800 of these are needed a year for the belt cases of a robot's brushes. In half of the places the cup holds the brush's end bearing; in the others it only closes the case. One part should do both.

- The case wall is 3 mm thick, with a 10 mm reamed hole on the shaft's axis. Four countersunk M3 × 10 screws come through it from outside on a 12 mm radius.
- The bearing is a 6800: 10 × 19 × 5 mm.
- The shaft ends 3.5 mm inside the wall, and the pulley's face is 10 mm inside it.
- Radial load on the bearing: up to 240 N.
- Splash water reaches the outside.

The 10 mm hole is the only thing that centres the part, so spigot and bearing seat are turned on one axis from 6061-T6. The spigot is 9.97 mm in diameter and 3 mm long, flush with the wall, and solid, so it also closes the hole.

The cup is 30 mm in diameter and 8 mm high, which leaves 2 mm to the pulley. The seat is 5 mm deep. Behind it a 16 mm relief, 1.5 mm deep, keeps the turning inner ring and the shaft off the floor.

The four M3 threads leave only about 1 mm of metal beside the seat. A press fit would strain that wall, so the seat is bored to 19.03 mm and the bearing is bonded in. The load on it is 240 / (19 × 5) = 2.5 MPa.

CAD program (CadQuery, mm):

```python
"""Pulley cup. Its open end is z = 0; the inner face of the case wall is z = 8, and the spigot points to +Z."""

import cadquery as cq

CHAMFER = 0.4

CASE_FACE = 3
PULLEY_CUP_L = 8
PULLEY_CUP = dict(outer=[(30, PULLEY_CUP_L), (9.97, CASE_FACE)], bore=[(19.03, 5), (16, 1.5)])  # its bearing is bonded in

(cup_d, cup_l), (spigot_d, spigot_l) = PULLEY_CUP["outer"]
(seat_d, seat_l), (relief_d, relief_l) = PULLEY_CUP["bore"]
length = cup_l + spigot_l

# Half the section of the turned piece, which stands on z = 0.
half_section = [
    (0, seat_l + relief_l),
    (relief_d / 2, seat_l + relief_l),
    (relief_d / 2, seat_l + CHAMFER),
    (relief_d / 2 + CHAMFER, seat_l),
    (seat_d / 2, seat_l),
    (seat_d / 2, CHAMFER),
    (seat_d / 2 + CHAMFER, 0),
    (cup_d / 2 - CHAMFER, 0),
    (cup_d / 2, CHAMFER),
    (cup_d / 2, cup_l - CHAMFER),
    (cup_d / 2 - CHAMFER, cup_l),
    (spigot_d / 2, cup_l),
    (spigot_d / 2, length - CHAMFER),
    (spigot_d / 2 - CHAMFER, length),
    (0, length),
]

piece = cq.Workplane("XZ").polyline(half_section).close().revolve(360, (0, 0), (0, 1))

# M3 threads through the rim
screws = cq.Workplane("XY").polarArray(12, 0, 360, 4).circle(3 / 2).extrude(PULLEY_CUP_L + 0.5)

result = piece.cut(screws)
```
